This piece lengthens a robot's forearm and houses the spur gears of its wrist drive. Measure forward from the arm housing's front face, along the forearm's axis. The housing is 244 mm across, with a 170 mm bore. The wrist tube starts at 200 mm, also 244 across, with a 208 mm spigot. Two shafts, 68 mm above and below the axis, run in 42 × 12 bearings that start at 16 mm. On the axis, a hollow shaft has a 47 × 7 bearing from 21 mm, and a shaft inside it a 42 × 12 bearing from −0.5 mm. The gears lie from 31 to 77 mm, 96 mm across on the axis and 48 mm on the two outer shafts, and run in oil; a 208 mm lid shuts their room at 88 mm. The joint to the housing takes 3 kN m of bending and 2.7 kN m of twist. Yearly need: 60.

The gears mesh well only if their bearing seats are true to each other, so I make a short pot that a tool can reach into, turned from 6061 bar. Much of the bar becomes chips, but 60 a year don't call for another pattern.

The floor ends at 28 mm, and the front seats for the three gear shafts are bored into it in one set-up. The innermost bearing goes in from behind, in the same holding as the 170 mm spigot. Lip seals behind the bearings keep the oil in.

The wall is 18 mm thick, which leaves room for M8 threads and an O-ring groove in the front face. Twelve M10 screws through the floor, at 28 kN each, hold 12 × 28 × 0.095 × 0.15 = 4.8 kN m against the 2.7 kN m twist. Two M16 × 1.5 ports serve the oil room. Four shallow flats, 3 mm deep, mark the outside.

The model, in FreeCAD:

```python
"""Extension. The forearm's axis runs along +X at z = -41, and the arm housing's front face lies at x = 520."""

import math
import FreeCAD as App
import Part
from FreeCAD import Vector

ARM_DROP = 41
SPIGOT_PLAY = 0.24
END_GAP = 0.5  # the hollow shaft's seal lies so far behind its bearing, and the outer shafts' seals so far inside the joint's face
CORD, GROOVE_W, GROOVE_DEPTH = 2, 3, 1.5  # O-rings, squeezed by a quarter
ARM_FRONT = 520
ARM_D = 244
ARM_BORE = 170
EXTENSION_END, EXTENSION_FLOOR, EXTENSION_BORE, SPIGOT_L = 720, 548, 208, 5
FLUTE, FLUTE_DEPTH = (160, 36), 3  # four along the extension, between the groups of screws
LID_POSTS, LID_POST_H = 150, 60  # the lid that shuts the spur gears' room
TUBE_FLANGE_T = 22
MODULE = 2
PINION_Z = 22
WHEEL_Z = 46
SHAFT_OFF = MODULE * (PINION_Z + WHEEL_Z) // 2
INNER_BEARING_X = 519.5
RETAINER_T = 2
SIDE_SEAL = (25, 40, 7)
TUBE_SEAL = (35, 45, 7)
PITCH = {5: 0.8, 6: 1, 8: 1.25}
CLEARANCE = {10: 11}
BEARINGS = {"6004": (20, 42, 12), "6807": (35, 47, 7)}
SNAP_RINGS, CLIP_PLAY = {42: (38.6, 43.2, 1.5)}, 0.1  # for these bores: inside, groove, thickness; a groove is so much wider than its ring


def plane_at(origin, x_dir, z_dir):
    return App.Placement(origin, App.Rotation(x_dir, z_dir.cross(x_dir), z_dir, "ZXY"))


def shifted(plane, u=0, v=0, w=0):
    return plane * App.Placement(Vector(u, v, w), App.Rotation())


def flipped(plane):
    return plane * App.Placement(Vector(), App.Rotation(Vector(1, 0, 0), 180))


def polar(radius, degrees):
    return (radius * math.cos(math.radians(degrees)), radius * math.sin(math.radians(degrees)))


def circle_of(d, count, first=0):
    return tuple(polar(d / 2, first + k * 360 / count) for k in range(count))


def groups_of(d, count, spread, first=0):
    """Groups of holes on a circle, each spread about its middle by the given angles."""
    return tuple(polar(d / 2, first + k * 360 / count + a) for k in range(count) for a in spread)


def grid_of(xs, ys):
    return tuple((x, y) for x in xs for y in ys)


def turned(profile, plane):
    """The solid of a profile (radius, height) about the plane's normal."""
    points = [Vector(r, 0, h) for r, h in profile]
    face = Part.Face(Part.makePolygon(points + points[:1]))
    return face.revolve(Vector(0, 0, 0), Vector(0, 0, 1), 360).transformed(plane.toMatrix())


def disc(d, low, high, plane, bore=0):
    return turned([(bore / 2, low), (d / 2, low), (d / 2, high), (bore / 2, high)], plane)


def radial(plane, radius, angle, level):
    """The plane that touches a cylinder about another's normal, at an angle and a level. Its normal points outward."""
    return plane * plane_at(Vector(*polar(radius, angle), level), Vector(0, 0, 1), Vector(*polar(1, angle), 0))


def holes(plane, points, d, depth, kind="through", above=0, lead=0):
    """Like holes that go in against the plane's normal.

    kind: through, ream or tap (blind).
    above: how far the metal stands over the plane. lead: the chamfer at the mouth."""
    r = d / 2
    profile = [(0, above), (r + lead, above), (r, above - lead)] if lead else [(0, above), (r, above)]
    profile.append((r, -depth))
    if kind == "through":
        profile.append((0, -depth))
    else:
        # Diameter and depth of the drill that goes before the tap or reamer.
        if kind == "tap":
            pilot, deep = round((d - PITCH[d]) * 10 + 0.01) / 10, depth + math.ceil(2 * PITCH[d])
        else:
            pilot, deep = d - 0.3, depth + 2
        tip = (0, -deep - pilot / 2 * math.tan(math.radians(31)))
        profile += [(pilot / 2, -depth), (pilot / 2, -deep), tip]
    return [turned(profile, shifted(plane, u, v)) for u, v in points]


def tapped(plane, points, d, length, grip):
    """The threads in a face for screws of that length; grip is what they clamp."""
    return holes(plane, points, d, math.ceil(length - grip + 1.5 * PITCH[d] + 0.5), "tap")


MIDDLE = ((0, 0),)


def face_groove(plane, ring):
    """The groove in a face for an O-ring of that bore."""
    return disc(ring + CORD + GROOVE_W, -GROOVE_DEPTH, 0, plane, ring + CORD - GROOVE_W)


def snap_groove(d, face, way):
    """Lower wall, width and root diameter of a snap ring's groove in a bore, beside a bearing's face; way: the side on which the ring lies."""
    _, root, thickness = SNAP_RINGS[d]
    width = thickness + CLIP_PLAY
    return min(face, face + way * width), width, root


def groove_ring(groove, plane):
    start, width, root = groove
    return disc(root, start, start + width, plane)


EXTENSION_RING = 212
ARM_AXIS = plane_at(Vector(0, 0, -ARM_DROP), Vector(0, 1, 0), Vector(1, 0, 0))
SIDE_SHAFTS = ((0, SHAFT_OFF), (0, -SHAFT_OFF))
EXTENSION_DOWEL = ((100, 0),)
INNER_SHOULDER = INNER_BEARING_X + BEARINGS["6004"][2]
BEND_BEARING_X = EXTENSION_FLOOR - BEARINGS["6807"][2]
TUBE_SEAL_X = BEND_BEARING_X - END_GAP - TUBE_SEAL[2]
ARM_FRONT_FACE = shifted(ARM_AXIS, w=ARM_FRONT)


def spigot(d, face, way=-1):
    """A locating spigot with its lead-in, from its tip to the face that it stands on."""
    r, tip = (d - SPIGOT_PLAY) / 2, face + way * SPIGOT_L
    return [(r - 1, tip), (r, tip - way), (r, face)]


EXTENSION_OUTSIDE = [*spigot(ARM_BORE, ARM_FRONT), (ARM_D / 2 - 1.5, ARM_FRONT), (ARM_D / 2, ARM_FRONT + 1.5), (ARM_D / 2, EXTENSION_END - 1), (ARM_D / 2 - 1, EXTENSION_END)]
EXTENSION_INSIDE = [(EXTENSION_BORE / 2 + 0.5, EXTENSION_END), (EXTENSION_BORE / 2, EXTENSION_END - 0.5), (EXTENSION_BORE / 2, EXTENSION_FLOOR)]
IN_EXTENSION, EXTENSION_FACE = shifted(ARM_AXIS, w=EXTENSION_FLOOR), shifted(ARM_AXIS, w=EXTENSION_END)
EXTENSION_THROUGH = EXTENSION_FLOOR - ARM_FRONT + SPIGOT_L
BEHIND_EXTENSION = flipped(shifted(ARM_AXIS, w=ARM_FRONT - SPIGOT_L))
EXTENSION_PORTS = [radial(IN_EXTENSION, ARM_D / 2, angle, LID_POST_H / 2) for angle in (150, 210)]
FLUTES_AT = [radial(ARM_AXIS, ARM_D / 2 - FLUTE_DEPTH, angle, (ARM_FRONT + EXTENSION_END) / 2) for angle in range(0, 360, 90)]
INNER_SEAT_R, INNER_WAY = BEARINGS["6004"][1] / 2, 37.5
INNER_SEAT = [(INNER_SEAT_R + 0.5, ARM_FRONT - SPIGOT_L), (INNER_SEAT_R, ARM_FRONT - SPIGOT_L + 0.5), (INNER_SEAT_R, INNER_SHOULDER)]
INNER_GROOVE = snap_groove(BEARINGS["6004"][1], INNER_BEARING_X, -1)
EXTENSION_HOLES = [
    # screws to the arm housing
    holes(IN_EXTENSION, circle_of(190, 12, 15), CLEARANCE[10], EXTENSION_FLOOR - ARM_FRONT),
    # screws of the tube's flange
    tapped(EXTENSION_FACE, groups_of(228, 4, (-27.5, -16.5, -5.5, 5.5, 16.5, 27.5), 45), 8, 40, TUBE_FLANGE_T),
    # dowel
    holes(flipped(ARM_FRONT_FACE), EXTENSION_DOWEL, 8, 12, "ream"),
    # drive shaft bearings
    holes(IN_EXTENSION, SIDE_SHAFTS, BEARINGS["6004"][1], BEARINGS["6004"][2], lead=0.5),
    # drive shafts
    holes(IN_EXTENSION, SIDE_SHAFTS, 36, EXTENSION_THROUGH),
    # A5 tube bearing
    holes(IN_EXTENSION, MIDDLE, BEARINGS["6807"][1], BEARINGS["6807"][2], lead=0.5),
    # A5 tube seal
    holes(shifted(ARM_AXIS, w=BEND_BEARING_X), MIDDLE, TUBE_SEAL[1], BEND_BEARING_X - TUBE_SEAL_X, lead=0.3),
    # A6 shaft
    holes(shifted(ARM_AXIS, w=TUBE_SEAL_X), MIDDLE, INNER_WAY, TUBE_SEAL_X - INNER_SHOULDER),
    # drive shaft seals
    holes(BEHIND_EXTENSION, SIDE_SHAFTS, SIDE_SEAL[1], SPIGOT_L + END_GAP + SIDE_SEAL[2]),
    # screws of the bearings' retainers
    tapped(IN_EXTENSION, grid_of((-32, 32), (-60, 60)), 5, 10, RETAINER_T),
    # lid's posts
    holes(IN_EXTENSION, circle_of(LID_POSTS, 4, 45), 6, 12, "tap"),
    # oil ports, M16 x 1.5
    *(holes(plane, MIDDLE, 16, (ARM_D - EXTENSION_BORE) / 2 + 1, above=1) for plane in EXTENSION_PORTS),
]


def flute(plane):
    """The cutter of a flute; it stands 1 mm proud of the outside."""
    length, width = FLUTE
    box = Part.makeBox(length, width, FLUTE_DEPTH + 1, Vector(-length / 2, -width / 2, 0))
    corners = [e for e in box.Edges if e.BoundBox.ZLength > 1]
    return box.makeFillet(12, corners).transformed(plane.toMatrix())


extension = turned([(0, INNER_SHOULDER), *INNER_SEAT[::-1], *EXTENSION_OUTSIDE, *EXTENSION_INSIDE, (0, EXTENSION_FLOOR)], ARM_AXIS)
extension = extension.cut([face_groove(EXTENSION_FACE, EXTENSION_RING), groove_ring(INNER_GROOVE, ARM_AXIS)])
extension = extension.cut([flute(plane) for plane in FLUTES_AT])
for group in EXTENSION_HOLES:
    extension = extension.cut(group)

result = extension.removeSplitter()
Part.show(result)
```
